Charging a closed combat robot means pushing a charger's socket onto the battery's own balance plug and pulling it off again, and this piece keeps that plug upright and stops it from following the socket out. It sits in a pocket 18.0 mm long and 9.25 mm from front to back, under a lid 9.4 mm above the pocket's floor with a window for the socket. The three-pole JST XH plug, 8.2 x 4.1 x 7.75 mm, has two 0.7 mm latch ribs in front and, at its wire end, a 1.4 mm high flange that stands out 0.8 mm at each end and 1.6 mm in front; it rests on two ribs of its own footprint, 6.4 mm above the floor, centred 5.8 mm behind the front wall and 1.6 mm from the pocket's middle toward the robot's middle, where its wires leave, and 200 are built a year.

Pulling off the charger is the load that matters, and the plug's flange is the only thing to hold it by. The plug therefore comes up through the block from below until the flange meets a shoulder 1.4 mm thick. The lid keeps the block down, and the ribs under the plug take the push.

The slot above the shoulder is 8.6 x 5.2 mm, which gives the plug 0.2 mm a side and lets the latch ribs pass. The block is 9.2 mm high and leaves 5 mm of plug free for the charger's socket. The hollow below is open underneath, so it also clears the two ribs, and a 1.6 mm channel lets the wires out toward the robot's middle.

An ABS filament print is enough for hand forces. Printed upside down, the shoulder needs no support.

CAD program (FreeCAD, mm):

```python
"""Charge block. The balance plug, JST XHP-3, comes up through it with its latch ribs to the front, until its flange meets the shoulder."""

import FreeCAD as App
import Part
from FreeCAD import Vector

FIT = 0.2  # play of one printed piece in another, a side
LEAD_IN = 0.3
FLOOR = -1.2
CHARGE_X = 76.8
MOTOR_W = 12
MOTOR_FIT = 0.15  # a side, round the wheel motor that lies behind the pocket; its can is made up to 0.2 over size
BLOCK_L, BLOCK_X = 17.6, 78.4
BLOCK_FRONT, BLOCK_REAR = -15.2, -MOTOR_W / 2 - MOTOR_FIT
CHARGE_TOP = 8  # leaves the plug free for the charger's socket
WIRE_WAY_Z = 3.6
XH_PITCH = 2.5
XH_ENDS = 3.2
XH_T = 4.1
XH_FLANGE, XH_RIB = (1.6, 1.4), (0.8, 0.7)  # how far the flange stands out, and its height; the two latch ribs
XH_Y, XH_Z = -9.6, 5.2
XH_WAY = 1.6  # between the ribs that the plug stands on


def span(x0, x1, y0, y1, z0, z1):
    """A block between these faces."""
    return Part.makeBox(abs(x1 - x0), abs(y1 - y0), abs(z1 - z0), Vector(min(x0, x1), min(y0, y1), min(z0, z1)))


def block_blank(top):
    """Origin at the middle of the pocket's length, 15.4 mm behind its front wall and 1.2 mm above its floor; the robot's middle lies toward -x."""
    block = span(-BLOCK_L / 2, BLOCK_L / 2, BLOCK_FRONT, BLOCK_REAR, FLOOR, top)
    return block.makeChamfer(LEAD_IN, [e for e in block.Edges if abs(e.CenterOfMass.z - FLOOR) < 1e-4])


def xh_length(poles):
    return (poles - 1) * XH_PITCH + XH_ENDS


x, body, rear = CHARGE_X - BLOCK_X, xh_length(3) / 2 + FIT, XH_Y + XH_T / 2 + FIT
front = XH_Y - XH_T / 2 - FIT
block = block_blank(CHARGE_TOP)
block = block.cut(span(x - body - XH_FLANGE[0] / 2, x + body + XH_FLANGE[0] / 2, front - XH_FLANGE[0], rear, FLOOR, XH_Z + XH_FLANGE[1]))
block = block.cut(span(x - body, x + body, front - XH_RIB[1], rear, FLOOR, CHARGE_TOP))
block = block.cut(span(-BLOCK_L / 2, x, XH_Y - XH_WAY / 2, XH_Y + XH_WAY / 2, FLOOR, WIRE_WAY_Z))  # way for the wires

result = block.removeSplitter()
Part.show(result)
```
